A two-stage belt drive turns a robot's tool. Its middle shaft carries two pulleys, and this part holds that shaft while sliding to tension one belt. Datum: shaft axis x = 0, floor z = 0; both belts pull toward −x.

- Bearings 10 × 22 × 6, at z = 1.5 to 7.5 and z = 41.5 to 47.5. Outer rings slide; a standard 22 mm bore circlip holds the upper one.
- Stack between them, 34 high: two pulleys, 32 together, largest radius 40, with a 1 mm shim below and a 1 mm shaft collar above, both 16 across, which keep the pulleys off the frame. The endless belts must go on from the front.
- Belt pulls: 250 N at z = 18, 100 N at z = 34.
- Four M5 screws from below at (48.5, ±11) and (59.5, ±11).
- An M5 draw screw from behind at z = 14; its block's face is at x = 69.
- Ceiling at z = 52.

150 a year, clean and dry.

Endless belts need an open front, so the frame is a C: two arms joined by one back. It is milled from 6061.

The upper arm is the one to check. The belt pulls share out to (250 × 13.5 + 100 × 29.5) / 40 = 158 N at the upper bearing. On a 37 mm lever this bends a back 22 × 34 mm with about 2 MPa, so the bores stay in line.

The back starts at x = 43, which leaves 3 mm behind the largest pulley. It is thick because it also holds the four M5 threads and the draw screw's, which is 17 mm deep.

Both bearings must be in line. One 22 mm bore therefore runs from the top through both arms and stops 1.5 mm above the floor on a lip with a 19 mm hole. It is bored before the throat is cut. The lower bearing drops in through the upper seat, and a circlip groove closes the stack. The frame is 50.5 mm high, 1.5 mm under the ceiling.

The model, in build123d:

```python
"""Idler frame."""

import math
from build123d import *

SLIP = 0.01  # a seat in which a bearing's ring slides is this much over it (H7)
LEAD = 0.5  # lead-in chamfer
PITCH = {3: 0.5, 4: 0.7, 5: 0.8, 6: 1.0, 8: 1.25}
UP, DOWN = 1, -1


def pair(x, y):
    return [(x, y), (x, -y)]


B6900 = (10, 22, 6)
IDLER_FRONT, IDLER_THROAT, IDLER_REAR, IDLER_W = -16, 43, 65, 34
IDLER_FOOT = 7.5
IDLER_GAP = 34
IDLER_H = 50.5
IDLER_SCREWS = pair(48.5, 11) + pair(59.5, 11)
DRAW_Z = 14


def broken(points):
    """An outline with its chamfers: a corner (a, b, c) is broken by c."""
    out = []
    for k, p in enumerate(points):
        if len(p) == 2:
            out.append(p)
            continue
        for q in (points[k - 1], points[(k + 1) % len(points)]):
            share = p[2] / math.dist(p[:2], q[:2])
            out.append((p[0] + (q[0] - p[0]) * share, p[1] + (q[1] - p[1]) * share))
    return out


def section(points):
    """Half the section of a turned shape, from (diameter, z) or (diameter, z, chamfer)."""
    with BuildSketch(Plane.XZ) as half:
        with BuildLine():
            Polyline(*broken([(p[0] / 2, *p[1:]) for p in points]), close=True)
        make_face()
    return half.sketch


def turned(points):
    with BuildPart() as piece:
        revolve(section(points), Axis.Z)
    return piece.part


def rounded(points, plane=Plane.XY):
    """A polygon whose corners (a, b, r) are rounded."""
    with BuildSketch(plane) as outline:
        with BuildLine():
            Polyline(*[p[:2] for p in points], close=True)
        make_face()
        for p in points:
            if len(p) == 3:
                fillet(vertices().sort_by_distance((p[0], p[1], 0))[0], p[2])
    return outline.sketch


def plain(d, depth):
    return [(d, 0), (d, depth)]


def seat(d, depth, lead=LEAD):
    return [(d + 2 * lead, 0), (d, lead), (d, depth)]


def tapped(m, depth):
    """A blind thread, drilled three pitches deeper."""
    core = m - PITCH[m]
    return [(m, 0), (m, depth), (core, depth), (core, depth + 3 * PITCH[m])]


def bore_along(starts, way, shape):
    """Holes of a shape, (diameter, depth) from the mouth on, in the piece that is being built."""
    cutter = turned([(0, 0), *shape, (0, shape[-1][1])])
    with Locations(*[Plane(start, z_dir=way) for start in starts]):
        add(cutter, mode=Mode.SUBTRACT)


def holes(spots, z, way, shape):
    bore_along([(x, y, z) for x, y in spots], (0, 0, way), shape)


def circlip_groove(bore, groove, wide, depth):
    return [(bore, depth - wide), (groove, depth - wide), (groove, depth), (bore, depth)]


CIRCLIP_22 = (23, 1, 1.1)  # DIN 472: groove, ring, width of the groove
IDLER_TOP_Z = IDLER_FOOT + IDLER_GAP
IDLER_LIP = 19
IDLER_THREAD = 13
DRAW_THREAD = 17


def idler_side():
    return rounded([(IDLER_FRONT, 0), (IDLER_REAR, 0), (IDLER_REAR, IDLER_H), (IDLER_FRONT, IDLER_H), (IDLER_FRONT, IDLER_TOP_Z), (IDLER_THROAT, IDLER_TOP_Z),
                    (IDLER_THROAT, IDLER_FOOT), (IDLER_FRONT, IDLER_FOOT)], Plane.XZ)


d, od, wide = B6900
with BuildPart() as frame:
    extrude(idler_side(), amount=IDLER_W / 2, both=True)
    holes([(0, 0)], IDLER_H, DOWN, seat(od + SLIP, IDLER_H - IDLER_FOOT + wide))
    holes([(0, 0)], 0, UP, plain(IDLER_LIP, IDLER_FOOT))
    revolve(section(circlip_groove(od - 1, CIRCLIP_22[0], -CIRCLIP_22[2], IDLER_TOP_Z + wide)), Axis.Z, mode=Mode.SUBTRACT)
    holes(IDLER_SCREWS, 0, UP, tapped(5, IDLER_THREAD))
    bore_along([(IDLER_REAR, 0, DRAW_Z)], (-1, 0, 0), tapped(5, DRAW_THREAD))

result = frame.part
```
